- A small door in the rear panel of a robot. The back-up battery's circuit board comes out with it, so the cell can be changed from outside.
- Datum: centre of the panel's opening.
- Panel: opening 108 × 78, M5 threads at (±61, ±46).
- Seal: a flat rubber gasket 2 thick, glued to the hatch and squeezed to about 1.6.
- Board: 100 × 70, held by M3 screws at (±45, ±30) on four bought standoffs, 12 long, pressed into holes of 4.2.
- Neighbouring socket flanges begin 78 to one side of centre.
- Load: only the gasket and handling.
- Splashes and dust outside, IP54.
- One per robot, 400 robots a year.

The hatch is a flat lid that must press a gasket evenly with only four screws, up to 122 mm apart. Thin sheet would bow between them, so I laser-cut it from 6 mm S235 and zinc-plate it.

It measures 136 × 106 mm, which laps the opening by 14 mm all round. The M5 holes run down the middle of that lap, 7 mm from the edge, and the neighbouring socket stays 10 mm away. The corners are rounded by 6 mm.

The same thickness serves the board. Four holes of 4.2 mm take the pressed standoffs, which are held over 6 mm of their 12 mm length. The board then sits 6 mm behind the hatch and leaves through the opening with 4 mm to spare on each side. Undoing four screws brings out hatch, board and cell together.

The part in CadQuery (millimetres):

```python
"""Battery hatch."""

import cadquery as cq

CLEARANCE = {3: 3.4, 4: 4.5, 5: 5.5, 6: 6.6, 8: 9, 10: 11, 12: 13.5, 16: 17.5, 20: 24}
PANEL_THICK = 6
BOARD_LONG = 100
BOARD_WIDE = 70
BOARD_HOLES = (90, 60)
HATCH_ROOM = 4
HATCH_LAP = 14


def mirrored(x, y):
    return [(x, y), (-x, y), (-x, -y), (x, -y)]


BOARD_SPOTS = mirrored(BOARD_HOLES[0] / 2, BOARD_HOLES[1] / 2)
HATCH_HALF = (BOARD_LONG / 2 + HATCH_ROOM, BOARD_WIDE / 2 + HATCH_ROOM)
HATCH_SPOTS = mirrored(*[half + HATCH_LAP / 2 for half in HATCH_HALF])

blank = (
    cq.Workplane("XY")
    .rect(*[2 * (half + HATCH_LAP) for half in HATCH_HALF])
    .extrude(PANEL_THICK)
    .edges("|Z")
    .fillet(6)
)

result = (
    blank.faces(">Z")
    .workplane(origin=(0, 0, PANEL_THICK))
    .pushPoints(HATCH_SPOTS)
    .hole(CLEARANCE[5])
    .faces(">Z")
    .workplane(origin=(0, 0, PANEL_THICK))
    .pushPoints(BOARD_SPOTS)
    .hole(4.2)
)
```
